- Lower half of the fork at a handling arm's first pivot.
- Datum: pivot axis and the cheek's upper face; x toward the beam.
- Box beam above: end plate at x = 65; the beam is 121 mm wide at x = 72, 136 at x = 178.
- 32008 bearing: cup 68 mm in diameter, its back 17.7 mm down. Under it a lip seal, 62 × 7 mm.
- Brake below, 96 mm in diameter, mounted 25 mm down with three M5 screws on an 84 mm circle at 60°, 180° and 300°.
- A 12 m6 stop pin at x = 43 takes 3 kN.
- A clip for the brake's lead: M4 at (165, 25), underneath.
- The next pivot's cheek comes to 73 mm from the axis.
- Bearing load: 14 kN sideways, 6.3 kN down (1.9 of weight, the rest thrust from the tapered rollers).
- Must line up with an upper bearing, whose cup's back is 156 mm above this one's.
- 40 a year.

Alignment with the upper bearing settles the process. The cheek is laser-cut from mild steel plate, faced to 25 mm and roughed. After it is welded to the beam, its seats are finished through the upper bore, so both lie on one axis.

The cup sits in a 67.96 mm bore, a press fit, against a shoulder 17.7 mm down. The remaining 7.3 mm is bored to 62 for the seal, so shoulder and seal seat are one step.

A 57 mm radius surrounds the bearing, covers the brake and leaves 16 mm to the next cheek. Beside the bore about 1,190 mm² remain, so 14 kN along the beam gives 12 MPa; across it, 14 kN × 65 mm bends the tail with 22 MPa. The tail is 100 mm wide and 178 long. It overlaps the beam by 113 mm and leaves at least 10 mm on each side for the weld. The downward load bends it with 6.3 kN × 65 mm = 410 N m, or 39 MPa. Pin, brake and clip holes are made last, from outside.

The part in CadQuery (millimetres):

```python
"""Lower root cheek."""

import math
import cadquery as cq

PITCH, CORE = 0.7, 3.3  # M4 coarse thread and its tap drill
DOWEL_GRIP = 0.02
TUBE_H = 120.65
CHEEK_T = 25
CHEEK_R = 57
CHEEK_BLEND = 20
ROOT_CHEEK_TAIL, ROOT_CHEEK_W = 178, 100
ARM_HALF = TUBE_H / 2 + CHEEK_T
KNUCKLE_H = 117
TAPER_OD = 68
TAPER_T = 19
CUP_SEAT = TAPER_OD - 0.04
SEAL_T = 0.5
CUP_Z = KNUCKLE_H / 2 + SEAL_T + TAPER_T  # the cups' backs, from the arm's middle
LIP_SEAL = (40, 62, 7)
LID_T = ARM_HALF - CUP_Z
PIN_R = 43
PIN_D = 12
BRAKE_PCD = 84
BRAKE_ANGLES = (60, 180, 300)
LEAD_CLIP, LEAD_CLIP_AT = (3.2, 9, 1.2, 10), (13, 16)  # bore, reach, thickness and width; from the cheek's tail and from its middle


def turn(profile, origin=(0, 0, 0)):
    """Revolves (radius, z) points about the vertical through origin."""
    return cq.Workplane("XZ", origin=origin).polyline(profile).close().revolve(360, (0, 0), (0, 1))


def tapped_hole(origin, size, depth):
    """A blind tapped hole, upwards from origin: the thread at its major diameter, the tap drill three pitches deeper."""
    core, floor = CORE / 2, depth + math.ceil(3 * PITCH)
    tip = floor + core * math.tan(math.radians(31))
    return turn([(0, -0.5), (size / 2, -0.5), (size / 2, depth), (core, depth), (core, floor), (0, tip)], origin)


def cheek_blank(tail, width):
    return (
        cq.Workplane("XY")
        .circle(CHEEK_R)
        .extrude(-CHEEK_T)
        .union(cq.Workplane("XY").center(tail / 2, 0).rect(tail, width).extrude(-CHEEK_T))
        .edges("|Z and (not >X)")
        .fillet(CHEEK_BLEND)
        .edges("|Z and >X")
        .fillet(4)
    )


tail = ROOT_CHEEK_TAIL
width = ROOT_CHEEK_W

floor, r = LID_T - CHEEK_T, LIP_SEAL[1] / 2
bore = turn([
    (0, 0),
    (CUP_SEAT / 2 + 0.5, 0),
    (CUP_SEAT / 2, -0.5),
    (CUP_SEAT / 2, floor),
    (r, floor),
    (r, 0.5 - CHEEK_T),
    (r + 0.5, -CHEEK_T),
    (0, -CHEEK_T),
])

# the clip of the brake's lead, under the cheek
clip_screw = (tail - LEAD_CLIP_AT[0], LEAD_CLIP_AT[1] + LEAD_CLIP[1], -CHEEK_T)

result = (
    cheek_blank(tail, width)
    .cut(bore)
    .copyWorkplane(cq.Workplane("XY"))
    .polarArray(BRAKE_PCD / 2, BRAKE_ANGLES[0], 360, len(BRAKE_ANGLES))
    .hole(5)
    .copyWorkplane(cq.Workplane("XY"))
    .pushPoints([(PIN_R, 0)])
    .hole(PIN_D - DOWEL_GRIP)
    .cut(tapped_hole(clip_screw, 4, 9))
)
```
